A spin coater's bowl drains through one hole, and users lift the bowl out to clean it. Design the outlet that carries liquid from this hole into a fixed waste pipe, without anything to undo.

Datum: the gutter's inside face at the hole. The bowl is 1.5 mm aluminium 5052 and gets a baked PTFE coat after all joining is done. Its hole is 12.1 across and leans 2° from the vertical. The pipe's mouth is 19.3 below the datum, in line with the hole; the pipe is upright there, with a bore of 15, and runs straight for the first 20.

Up to 5 ml of photoresist and isopropanol passes in a run, and vapour is drawn off the same way, so keep at least 8 clear. No puddle may stay round the hole. 120 a year.

A plain piece of tube is enough, hanging free in the pipe. It is sawn from 12 × 1 mm aluminium 6061, which welds to the bowl and takes the same PTFE coat.

Its upper end is welded in flush with the gutter, so no lip holds liquid back. The bore is 10 mm.

The length of 24 mm carries the lower end 4.7 mm into the pipe, so drops fall inside it and not beside it. Round the tube there is a gap of about 1.5 mm. The bowl can therefore be lifted straight up and set back by feel, even though the tube leans by 2°. A sealed plug would stop the extract from drawing air through this gap, but it would have to be pulled apart at each cleaning.

CAD program (OpenSCAD, mm):

```openscad
// Drain spigot. Welded in flush with the gutter; it hangs free in the waste pipe's mouth, so that the bowl lifts straight out
// z = 0 is its lower end; its upper end, at z = 24, lies level with the gutter's inside face

$fn = 96;

SPIGOT_D = 12;
SPIGOT_WALL = 1;
SPIGOT_L = 24;

eps = 0.01;

bore = SPIGOT_D - 2 * SPIGOT_WALL;
outside = SPIGOT_D;
height = SPIGOT_L;

difference() {
    cylinder(d = outside, h = height);
    translate([0, 0, -eps])
        cylinder(d = bore, h = height + 2 * eps);
}
```
